- Bearing seat at the foot of a swinging upright, welded into its hollow section.
- Datum: the middle of the joint, along its pin.
- Hollow section: 100 mm across in the pin's direction, wall 5 mm; the seat crosses it.
- Two fork cheeks stand 120 apart, inner face to inner face.
- Two bronze bushes are pressed in from the ends: seat 42 mm, 30 long, flange 54 across and 3.5 thick. The flanges run against the cheeks with 0.5 mm of play each side.
- Pin 35 mm, greased through its middle; the upright swings through 61°.
- Radial load up to 50 kN.
- Quantity: 60 a year.

The fork and the bushes settle the length: 120 less two flanges of 3.5 and two plays of 0.5 leaves 112 mm. That is 12 more than the hollow section, so 6 mm stands out on each side, room for a fillet weld all round.

Outside it is 60 mm, which leaves a 9 mm wall round the 42 mm seats and a full shoulder behind the 54 mm flanges. It passes through both walls of the section, and 50 kN over two walls 5 mm thick and 60 wide presses with 83 MPa. The two bushes see 50,000 / (2 × 30 × 35) = 24 MPa.

It is turned from S355 tube, which saves drilling out a bar and welds to the section without trouble. The seats are bored to size after welding, in one line, since the weld's heat would spoil a press fit. A 1 mm chamfer leads each bush in.

The model, in OpenSCAD:

```openscad
// Shoulder boss.

$fn = 96;

BOSS_D = 60;
BUSH_D = 42;
BUSH_FLANGE_T = 3.5;
SHOULDER_GAP = 120;
END_PLAY = 0.5;
CHAMFER = 1;

function boss_length(gap) = gap - 2 * (BUSH_FLANGE_T + END_PLAY);

// Tube centred on the origin, with all four rims chamfered
module boss(gap) {
    end = boss_length(gap) / 2;
    rotate_extrude()
        polygon([
            [BUSH_D / 2, -end + CHAMFER],
            [BUSH_D / 2 + CHAMFER, -end],
            [BOSS_D / 2 - CHAMFER, -end],
            [BOSS_D / 2, -end + CHAMFER],
            [BOSS_D / 2, end - CHAMFER],
            [BOSS_D / 2 - CHAMFER, end],
            [BUSH_D / 2 + CHAMFER, end],
            [BUSH_D / 2, end - CHAMFER]
        ]);
}

boss(SHOULDER_GAP);
```
